Each of three hydraulic pumps on a slope mower draws its oil through a strainer that screws into the tank's rear wall. This part is the threaded port for one strainer.

- Tank wall: 3 mm mild steel, with a 50.4 mm hole for each port. The holes are 75 mm apart in a row.
- Strainer: M42x2 male thread, 14 mm long. Behind the thread a mesh body of 38 mm diameter passes through the port into the tank.
- The strainer's 50 mm hexagon seals against the port's outer face, which may stand up to 30 mm off the wall.
- The joint must not leak oil, or let in air under suction.
- The strainer is unscrewed for cleaning.
- 300 a year.

The port has to become one with a thin steel wall and still hold a large fine thread, so I turn it from S235 and weld it in. A 50 mm spigot, 3 mm long, centres it in the 50.4 mm hole and ends flush with the inside of the wall. The 58 mm body then rests on the wall with a land of 3.8 mm all round, where the weld runs.

The body stands 25 mm off the wall. The M42x2 thread is 18 mm deep, so the strainer's 14 mm of thread never bottoms before its hexagon seals. Outside the thread 8 mm of metal is left, which keeps it round during welding. A 50 mm hexagon measures 57.7 mm over its corners, so the 58 mm body, with its 1 mm chamfer, supports all but their tips. The 39.8 mm bore lets the 38 mm mesh body through with 0.9 mm to spare on each side. Between neighbouring ports 17 mm stays free for the torch.

CAD program (OpenSCAD, mm):

```openscad
// Tank outlet.

$fn = 180;

eps = 0.01;
OUTLET_L = 25;
OUTLET_THREAD = [42, 2, 18];

// A turned profile (r, z, chamfer) with its chamfers drawn.
function chamfered(profile) =
    let (n = len(profile))
    [for (k = [0 : n - 1])
        let (p = profile[k], a = [p[0], p[1]])
        each len(p) == 2 ? [a] :
            [for (q = [profile[(k + n - 1) % n], profile[(k + 1) % n]])
                let (way = [q[0], q[1]] - a)
                a + way * p[2] / norm(way)]];

// Revolves a profile (r, z, chamfer) about the z axis.
module spun(profile) {
    rotate_extrude()
        polygon(chamfered(profile));
}

TANK_OUTLET = [
    [19.9, -3, 0.5], [25, -3, 0.5], [25, 0], [29, 0],
    [29, OUTLET_L, 1], [19.9, OUTLET_L, 1.2]
];

difference() {
    spun(TANK_OUTLET);
    translate([0, 0, OUTLET_L - OUTLET_THREAD[2]])
        cylinder(d = OUTLET_THREAD[0], h = OUTLET_THREAD[2] + eps);
}
```
